A gear pinion, 67.7 mm over its teeth, drives a router's column along a rack in wood dust, and this part keeps fingers and chips away from it and brings in oil from a 4 mm line. It mounts on a steel plate with two M5 threads 72 mm to either side of the pinion's axis; measured from that plate, the pinion runs from 7 to 33 mm, its end screw reaches 41.5 mm and a steel beam lies at 55 mm, while measured up from the axis the rack's teeth begin at 29.8 mm and the rack's seat at 22 mm, the seat starting 35 mm from the plate. It carries only its own weight at up to 8 m/s², and 60 a year are made.

The shape is a cup with stepped walls, ears, a tongue and three small openings, and only 60 a year are needed, so I print it in PA12 rather than bend and weld sheet.

The cup has a 38 mm inside radius, 4 mm clear of the teeth, and 3 mm walls. It is 50 mm deep: its floor clears the end screw by 5.5 mm and the beam by 5 mm.

Toward the rack it is open. Its side walls end 27 mm above the axis, just short of the rack's teeth, and step down to 19 mm where the seat would be in the way, 3 mm clear of it.

Two 4 mm ears take the M5 screws. The oil line goes into a 4.2 mm hole 20 mm from the plate, which is the middle of the tooth width. The hole alone wouldn't hold it: the 4 mm line has 0.2 mm of play in a 3 mm wall, and could shake out or slip into the teeth. So a tongue 15 mm long and 8 mm wide stands out from the wall under the hole. The line lies in a groove along it, and a cable tie round both grips the line; a notch 4 mm wide in the tongue's underside keeps the tie in place. Two slots at the lowest point, each 20 mm wide and 4 mm across, let used oil and dust fall out. They lie at 36 to 40 mm and 43 to 47 mm from the plate. One slot of 8 mm would have the same open area, but a fingertip could reach the teeth, about 9 mm from its mouth, where ISO 13857 asks for 20 mm. For 4 mm it asks for 2 mm, and the teeth are nearly 8 mm away.

CAD program (CadQuery, mm):

```python
"""Pinion guard. A cup round the X pinion, open toward the rack. z = GUARD_H lies on the motor plate."""

import cadquery as cq


def row(pitch, count, x=0, y=0):
    """Points along the first axis, centred on (x, y)."""
    return [(x + pitch * (k - (count - 1) / 2), y) for k in range(count)]


CLEAR = {3: 3.4, 4: 4.5, 5: 5.5, 6: 6.6, 8: 9, 10: 11, 12: 13.5}
GUIDE_35_BLOCK_H = 55
REAR_FACE = 880
SEAT_W, SEAT_T = 50, 20
X_SEAT = REAR_FACE + SEAT_T
RACK_Z = 457
CARRIAGE_X = X_SEAT + GUIDE_35_BLOCK_H
CARRIAGE_Z = 390
PINION_D = 63.66
PINION_AT = (-215, 410 - CARRIAGE_Z)
GUARD_R, GUARD_H, GUARD_WALL, GUARD_EAR_T, GUARD_HOLES, OIL_JET_Z = 38, 50, 3, 4, row(144, 2), 30
MOTOR_PLATE = (200, 200, 20)
MODULE = 2


def block(xs, ys, zs):
    """A box between limits; a single number is a size about the origin."""
    spans = [span if isinstance(span, tuple) else (-span / 2, span / 2) for span in (xs, ys, zs)]
    return (
        cq.Workplane("XY")
        .box(*(abs(span[1] - span[0]) for span in spans))
        .translate(tuple(sum(span) / 2 for span in spans))
    )


def cup(r, y, z0, z1):
    """A half round of radius r, carried on straight to y."""
    return (
        cq.Workplane("XY", origin=(0, 0, z0))
        .moveTo(-r, 0)
        .threePointArc((0, -r), (r, 0))
        .lineTo(r, y)
        .lineTo(-r, y)
        .close()
        .extrude(z1 - z0)
    )


outside, rack = GUARD_R + GUARD_WALL, PINION_D / 2 - MODULE - 3
seat_y, seat_z = RACK_Z - SEAT_W / 2 - CARRIAGE_Z - PINION_AT[1] - 3, X_SEAT - CARRIAGE_X + MOTOR_PLATE[2] + GUARD_H + 3

ears = block(2 * GUARD_HOLES[1][0] + 20, 24, (GUARD_H - GUARD_EAR_T, GUARD_H)).edges("|Z").fillet(8)
ear_holes = (
    cq.Workplane("XY", origin=(0, 0, GUARD_H))
    .pushPoints(GUARD_HOLES)
    .circle(CLEAR[5] / 2)
    .extrude(-GUARD_EAR_T)
)
part = (
    cup(outside, outside, 0, GUARD_H)
    .union(ears)
    .cut(cup(GUARD_R, outside, GUARD_WALL, GUARD_H))
    .cut(block(2 * outside, (round(rack), outside), (0, GUARD_H)))  # 3 clear of the rack's teeth
    .cut(block(2 * outside, (seat_y, outside), (0, seat_z)))  # and of its seat
    .cut(ear_holes)
)

tongue, tongue_z = outside + 15, (OIL_JET_Z - 4, OIL_JET_Z + 4)
oil_line = (
    cq.Workplane("YZ", origin=(tongue, 0, OIL_JET_Z))
    .circle(4.2 / 2)
    .extrude(-(tongue - GUARD_R + GUARD_WALL))
)
part = (
    part.union(block((GUARD_R + 1, tongue), (-6, -1), tongue_z))  # carries the oil line
    .cut(block((outside + 7, outside + 11), (-6, -5), tongue_z))  # for the cable tie that grips it
    .cut(oil_line)  # takes the end of the oil line, and grooves the tongue
)
for z in (GUARD_WALL, GUARD_WALL + 7):  # let oil and dust out, but no fingertip in
    part = part.cut(block(20, (-outside, GUARD_WALL - GUARD_R), (z, z + 4)))

result = part
```
